- Lowest plate of a tall 75 kg indoor robot on wheels. It ties the chassis together and shields the motors from below. The robot is top-heavy, so weight is welcome here.
- Datum: robot's axis at the floor, x left, y rear. The top face lies at z = 28; nothing may hang below z = 20. A skirt of 243 mm inner radius surrounds it.
- Four posts with M6 threads stand at (±148, ±164).
- Two pivot blocks take M6 screws from above at x = ±167.2, y = −121 and −149. Each brings up to 150 N along y, 15 mm above the face.
- Rubber stops, 22 mm across, are glued on at (±110, 70).
- Driven wheels, 200 × 45, centred at x = ±190, y = 0, z = 100, sink 10 mm and must come out sideways.
- Four casters swivel about (±66, ±169), sweeping a radius of 58 mm, and sway up to 5 mm along x.
- Wet floor. One a year.

The plate must be heavy, flat and open round six wheels. I laser-cut it from 6 mm steel and zinc plate it against the wet. It weighs about 4.4 kg; aluminium would give only 1.5 kg where weight steadies the robot most.

The disc has a radius of 242 mm and is cut off at y = ±185. Each pair of casters gets one well with ends of 65 mm radius, which leaves 7 mm round the swivelling wheels, enough for their sway. The driven wheels' openings start at x = 162, 5.5 mm inside the tyres. They are 180 mm long and run out through the edge, so a wheel draws off sideways.

The post holes are countersunk from below, so no screw head hangs toward the floor. The pivot blocks' holes are tapped M6 through the plate. Six millimetres of steel gives one full diameter of thread, enough for 150 N, and needs no nuts underneath.

The model, in build123d:

```python
"""Base plate. Shields the motors from below; the casters swivel in its wells, and the wheels' openings run out to the sides.
Its underside lies on z = 0 here, which is 22 above the floor."""

import math
from build123d import *

CLEAR = {3: 3.4, 4: 4.5, 5: 5.5, 6: 6.6, 8: 9, 10: 11}  # clearance holes by thread
PLATE = 6
DECK_Z = 218
POST_L = 112
UPPER_Z = DECK_Z + PLATE + POST_L
UPPER_TOP = UPPER_Z + PLATE
DECK_R = 242
CORNER_X = 148
CORNER_Y = 164
BASE_Y = 185
WHEEL_D = 200
BRACKET_X = 157
FLANGE_PCD = 70
CASTER_X = 66
CASTER_Y = 169
WELL_D = 130
PIVOT_Y = -135
PIVOT_PLAY = 0.2
BUSH_FLANGE_T = 1
BLOCK_T = 18
BLOCK_PITCH = 28
BLOCK_X = BRACKET_X + PIVOT_PLAY + BUSH_FLANGE_T + BLOCK_T / 2
LOOKOUT_X = 134
LOOKOUT_Y = -91
LOOKOUT_YAW = 18
LOOKOUT_HOLES = [(-15, 0), (-29, 0)]
BATTERY = (260, 215, 98)
STRAP_X = BATTERY[0] / 2 + 17
SCANNER_Y = -170
RISER_W = 70
RISER_X = RISER_W / 2 + 15
DRIVER_HOLES = [(x, y) for x in (-68, 68) for y in (-36, 36)]
CONTACTOR_Y, CONTACTOR_PITCH = -20, 58
PILLAR_X = 90
PILLAR_Y = -33
PILLAR_W = 40
GUSSET_HOLE = 25
POWER_Y = 82
POWER_HOLES = [(x, y) for x in (-79, 79) for y in (-36, 36)] + [(-42, 18), (58, -2)]
AHEAD = 270
BAND_SCREW_R = 186
SERVO_Y = 65
SERVO_OFFSET = 10
SERVO_EARS = [(x, y) for x in (-24, 24) for y in (-5, 5)]
SERVO_CLAMP_X = 40
Z = Vector(0, 0, 1)
SIDES, CUT, KEEP = (1, -1), Mode.SUBTRACT, Mode.INTERSECT


def polar(r, angle):
    return r * math.cos(math.radians(angle)), r * math.sin(math.radians(angle))


def bolt_circle(pcd, count=4, start=45):
    return [polar(pcd / 2, start + 360 * k / count) for k in range(count)]


def pair(x, y=0):
    return [(x, y), (-x, y)]


def facing(point, way):
    """A place whose z axis points that way."""
    return Plane(point, z_dir=way).location


def rod(d, z0, z1, places=((0, 0),), mode=Mode.ADD, on=Location()):
    with Locations(*(on * Pos(x, y, (z0 + z1) / 2) for x, y in places)):
        Cylinder(d / 2, abs(z1 - z0), mode=mode)


def bore(d, z0, z1, places=((0, 0),), on=Location()):
    rod(d, z0, z1, places, CUT, on)


def across(width):
    return -width / 2, width / 2


BAND_HOLES = bolt_circle(2 * BAND_SCREW_R, 6, 0)
LOOKOUTS = [Pos(side * LOOKOUT_X, LOOKOUT_Y, UPPER_TOP) * Rot(0, 0, AHEAD + side * LOOKOUT_YAW) for side in SIDES]
CORNERS = [(side * CORNER_X, end * CORNER_Y) for end in (-1, 1) for side in SIDES]  # front pair, rear pair
BLOCK_HOLES = [(x, PIVOT_Y + v) for x, _ in pair(BLOCK_X) for v in across(BLOCK_PITCH)]
LOOKOUT_STANDS = [tuple((place * Pos(x, y)).position)[:2] for place in LOOKOUTS for x, y in LOOKOUT_HOLES]
PILLARS = pair(PILLAR_X, PILLAR_Y)
GUSSET_HOLES = [(x, y + end * (PILLAR_W / 2 + GUSSET_HOLE)) for x, y in PILLARS for end in SIDES]
STRAP_HOLES = pair(STRAP_X, 0)
SUNK_D = 14
SERVO_HOLES, SERVO_CLAMPS = [(x - SERVO_OFFSET, y) for x, y in SERVO_EARS], [(x - SERVO_OFFSET, y) for x, y in pair(SERVO_CLAMP_X)]
RISER_HOLES = [(x, SCANNER_Y + y) for x in (RISER_X, -RISER_X) for y in (15, -15)]
POWER_STANDS = [(x, POWER_Y + y) for x, y in POWER_HOLES]
TAPPED = {"Battery deck": {4: RISER_HOLES + DRIVER_HOLES, 5: STRAP_HOLES},
          "Upper deck": {3: POWER_STANDS, 4: BAND_HOLES + pair(CONTACTOR_PITCH / 2, CONTACTOR_Y) + LOOKOUT_STANDS, 6: GUSSET_HOLES},
          "Base plate": {6: BLOCK_HOLES},
          "Servo plate": {3: SERVO_HOLES},
          "Top plate": {4: [(x, y + SERVO_Y) for x, y in SERVO_CLAMPS], 5: bolt_circle(FLANGE_PCD)}}


def tap(name):
    for thread, places in TAPPED[name].items():
        bore(thread, 0, PLATE, places)


def sink(places, z, way):
    """Holes for flush screws, in the face of a plate that looks that way."""
    with Locations(*(facing((x, y, z), way) for x, y in places)):
        CounterSinkHole(CLEAR[6] / 2, SUNK_D / 2, PLATE, 90)


with BuildPart() as part:
    with BuildSketch() as sketch:
        Circle(DECK_R)
        Rectangle(2 * DECK_R + 2, 2 * BASE_Y, mode=KEEP)
        with Locations(*pair(DECK_R)):
            Rectangle(2 * (DECK_R - BRACKET_X - 5), WHEEL_D - 20, mode=CUT)
        with Locations((0, CASTER_Y), (0, -CASTER_Y)):
            SlotCenterToCenter(2 * CASTER_X, WELL_D, mode=CUT)
        fillet(sketch.vertices().filter_by(lambda v: abs(v.X) > CASTER_X + 1), 5)
    extrude(amount=PLATE)
    sink(CORNERS, 0, -Z)
    tap("Base plate")

result = part.part
```
